- Connector for a servo motor's encoder cable; it also closes a turret on the encoder's cover. IP65 with the plug fitted.
- Datum: z = 0 is 4 above the turret's top; x across the motor; y = 0 at the cover's front joint, negative rearward. Millimetres.
- Turret: x −3.5 to 19.5, y −1.3 to −23, less the corner beyond x = 12.8 and ahead of y = −4.2. Walls 1.8, open inside; bonded joint.
- Plug: centred at (10.6, −12.7), turned 8° clockwise; its gasket needs a flat of 24.6 × 18.8 at z = 0.5.
- Plug's hood: fits round a shroud 19.8 × 14, 4.4 high. Two M2 screws at ±(6.8, 3.9). Keyway 1.2 × 2.4 at (−3.5, 5.4).
- Nine contacts, 0.6 × 0.4, on a 2 mm grid, standing 3.4 above the flat. Wires join six of them below.
- Nothing beyond x = 30 or above z = 16.
- 60,000 a year.

Nine contacts and two threads have to be tight and in place, so they are moulded in. Glass-filled, flame-retardant PBT suits both the contacts and the bonded joint.

The plug's flat reaches farther right than the turret. A 2.5 mm platform therefore overhangs it, to x = 24.4. Below, a rim follows the turret's outline, and a tongue 1.2 thick and 1.2 deep drops inside its walls with 0.2 of play. It places the part and holds the adhesive.

The shroud's wall is 0.9 thick. Inside it, 5.6 mm bosses give the 3 mm inserts at least 1.2 mm of plastic all round. The key is off centre and as high as the shroud, above the contacts' tips, so a plug that is turned round stops before it touches them. A shallow groove in the flat takes the gasket's lip.

Each contact passes through 3 mm of plastic, which anchors its barb, and leaves 2.5 mm free below for a wire.

The model, in CadQuery:

```python
"""Encoder receptacle."""

import math
import cadquery as cq

DRAFT = 1
FRONT_L = 17.3
BODY_L = 59.7
REAR_L = 7.3
BODY_Z = FRONT_L
REAR_Z = BODY_Z + BODY_L
COVER_Z = REAR_Z + REAR_L
PAD_H = 4
INSERT_D = 3
INSERT_L = 3
SHROUD_WALL = 0.9
COVER_WALL = 1.8
COVER_PLAY = 0.2
NOTCH_X = 12.8
NOTCH_L = 4.2
TURRET_LEFT, TURRET_RIGHT, TURRET_FRONT, TURRET_REAR, TURRET_R = -3.5, 19.5, 1.3, 23, 2.5
PLATFORM_LEFT, PLATFORM_RIGHT, PLATFORM_FRONT, PLATFORM_REAR, PLATFORM_T = -3.9, 24.4, 1, 23.3, 2.5
SIGNAL_X, SIGNAL_Z, SIGNAL_TURN = 10.6, 97, 8
SIGNAL_SEAT, SIGNAL_SEAT_H = (24.6, 18.8), 0.5
SIGNAL_SHROUD, SIGNAL_SHROUD_H, SIGNAL_BOSSES, SIGNAL_BOSS_D = (19.8, 14), 4.4, (6.8, 3.9), 5.6
SIGNAL_KEY, SIGNAL_KEY_AT = (1.2, 2.4), (-3.5, 5.4)  # it refuses a plug that is turned round, above the contacts' tips
TONGUE_W, TONGUE_H = 1.2, 1.2
SIGNAL_PITCH, SIGNAL_T, SIGNAL_W, SIGNAL_UP, SIGNAL_DOWN = 2, 0.4, 0.6, 3.4, 5.5


def tan(degrees):
    return math.tan(math.radians(degrees))


SIGNAL_INSERTS = [(side * SIGNAL_BOSSES[0], side * SIGNAL_BOSSES[1]) for side in (-1, 1)]
SIGNAL_PINS = [(i * SIGNAL_PITCH, j * SIGNAL_PITCH) for j in (-1, 0, 1) for i in (-1, 0, 1)]


def turret_plan(inset=0):
    """The encoder connector's turret from above; y is the distance behind the cover's joint, taken negative."""
    lean = (TURRET_REAR - NOTCH_L) * tan(DRAFT)
    left, right, front, rear = TURRET_LEFT + inset, TURRET_RIGHT - inset, -TURRET_FRONT - inset, inset - TURRET_REAR
    notch = [(right, -NOTCH_L - inset), (NOTCH_X - inset, -NOTCH_L - inset), (NOTCH_X - inset, front)]
    points = [(left, front), (left + lean, rear), (right - lean, rear), *notch, (left, front)]
    return cq.Sketch().polygon(points).vertices("<Y").fillet(max(TURRET_R - inset, 0.8))


def rounded_rectangle(width, height, radius):
    return cq.Sketch().rect(width, height).vertices().fillet(radius)


def shroud_outline(size, inset=0):
    return rounded_rectangle(size[0] - 2 * inset, size[1] - 2 * inset, max(1.4 - inset, 0.5))


SIGNAL_PLACE = cq.Location((SIGNAL_X, COVER_Z - SIGNAL_Z, SIGNAL_SEAT_H), (0, 0, -SIGNAL_TURN))  # on the encoder receptacle
SIGNAL_CONTACT_R = 0.2
BARB_W, BARB_L, BARB_AT = 1.1, 1, -1.5  # it anchors the contact in the plastic
SIGNAL_HALF = [(SIGNAL_W / 2, -SIGNAL_DOWN), (SIGNAL_W / 2, BARB_AT - BARB_L / 2), (BARB_W / 2, BARB_AT), (SIGNAL_W / 2, BARB_AT + BARB_L / 2), (SIGNAL_W / 2, SIGNAL_UP)]
SIGNAL_CONTACT = [*SIGNAL_HALF, *[(-x, y) for x, y in SIGNAL_HALF[::-1]]]


def make_encoder_contact():
    flat = cq.Sketch().polygon([*SIGNAL_CONTACT, SIGNAL_CONTACT[0]]).vertices().fillet(SIGNAL_CONTACT_R)
    return cq.Workplane("XZ", origin=(0, SIGNAL_T / 2, 0)).placeSketch(flat).extrude(SIGNAL_T)


def encoder_receptacle_blank():
    """The lid of the cover's turret; its platform lies under z = 0."""
    knee = SIGNAL_Z - COVER_Z - SIGNAL_SEAT[1] / 4
    slant = (PLATFORM_REAR - knee) * tan(SIGNAL_TURN)
    corners = {
        (PLATFORM_LEFT, -PLATFORM_FRONT): 1, (PLATFORM_LEFT, -PLATFORM_REAR): TURRET_R, (PLATFORM_RIGHT - slant, -PLATFORM_REAR): 0.8,
        (PLATFORM_RIGHT, -knee): 5, (PLATFORM_RIGHT, -PLATFORM_FRONT): 3.5,
    }

    # groove for the lip of the plug's gasket
    groove = (
        cq.Workplane("XY")
        .placeSketch(rounded_rectangle(SIGNAL_SEAT[0] - 1.6, SIGNAL_SEAT[1] - 1.6, 2.7))
        .extrude(-0.3)
        .cut(
            cq.Workplane("XY")
            .placeSketch(rounded_rectangle(SIGNAL_SEAT[0] - 3.2, SIGNAL_SEAT[1] - 3.2, 1.9))
            .extrude(-0.3)
        )
    )
    wall = cq.Workplane("XY").placeSketch(shroud_outline(SIGNAL_SHROUD)).extrude(SIGNAL_SHROUD_H, taper=DRAFT / 2 + 0.1)
    cavity = (
        cq.Workplane("XY", origin=(0, 0, SIGNAL_SHROUD_H))
        .placeSketch(shroud_outline(SIGNAL_SHROUD, SHROUD_WALL))
        .extrude(-SIGNAL_SHROUD_H, taper=DRAFT)
    )
    bosses = cq.Workplane("XY").pushPoints(SIGNAL_INSERTS).circle(SIGNAL_BOSS_D / 2).extrude(SIGNAL_SHROUD_H, taper=DRAFT)
    key = cq.Workplane("XY").center(*SIGNAL_KEY_AT).rect(*SIGNAL_KEY).extrude(SIGNAL_SHROUD_H, taper=DRAFT)
    shroud = (
        cq.Workplane("XY", origin=(0, 0, -SIGNAL_SEAT_H))
        .placeSketch(rounded_rectangle(*SIGNAL_SEAT, 3.5))
        .extrude(SIGNAL_SEAT_H)
        .cut(groove)
        .union(wall)
        .cut(cavity)
        .union(bosses)
        .union(key)
    )

    platform = cq.Workplane("XY").polyline(list(corners)).close().extrude(-PLATFORM_T)
    for (x, y), radius in corners.items():
        platform = platform.edges(cq.selectors.NearestToPointSelector((x, y, -PLATFORM_T / 2))).fillet(radius)

    turret = cq.Workplane("XY", origin=(0, 0, -PLATFORM_T)).placeSketch(turret_plan()).extrude(PLATFORM_T - PAD_H)
    tongue = cq.Workplane("XY", origin=(0, 0, -PAD_H)).placeSketch(turret_plan(COVER_WALL + COVER_PLAY)).extrude(-TONGUE_H)
    hollow = (
        cq.Workplane("XY", origin=(0, 0, -PLATFORM_T))
        .placeSketch(turret_plan(COVER_WALL + COVER_PLAY + TONGUE_W))
        .extrude(-PAD_H)
    )
    return platform.union(turret).union(tongue).cut(hollow).union(cq.Workplane(obj=shroud.val().moved(SIGNAL_PLACE)))


contact = make_encoder_contact().val()
contacts = (
    cq.Workplane(cq.Plane(SIGNAL_PLACE))
    .pushPoints(SIGNAL_PINS)
    .eachpoint(lambda place: contact.moved(place), True)
)
inserts = (
    cq.Workplane(cq.Plane(SIGNAL_PLACE))
    .workplane(offset=SIGNAL_SHROUD_H)
    .pushPoints(SIGNAL_INSERTS)
    .circle(INSERT_D / 2)
    .extrude(-INSERT_L)
)

result = encoder_receptacle_blank().cut(contacts).cut(inserts)
```
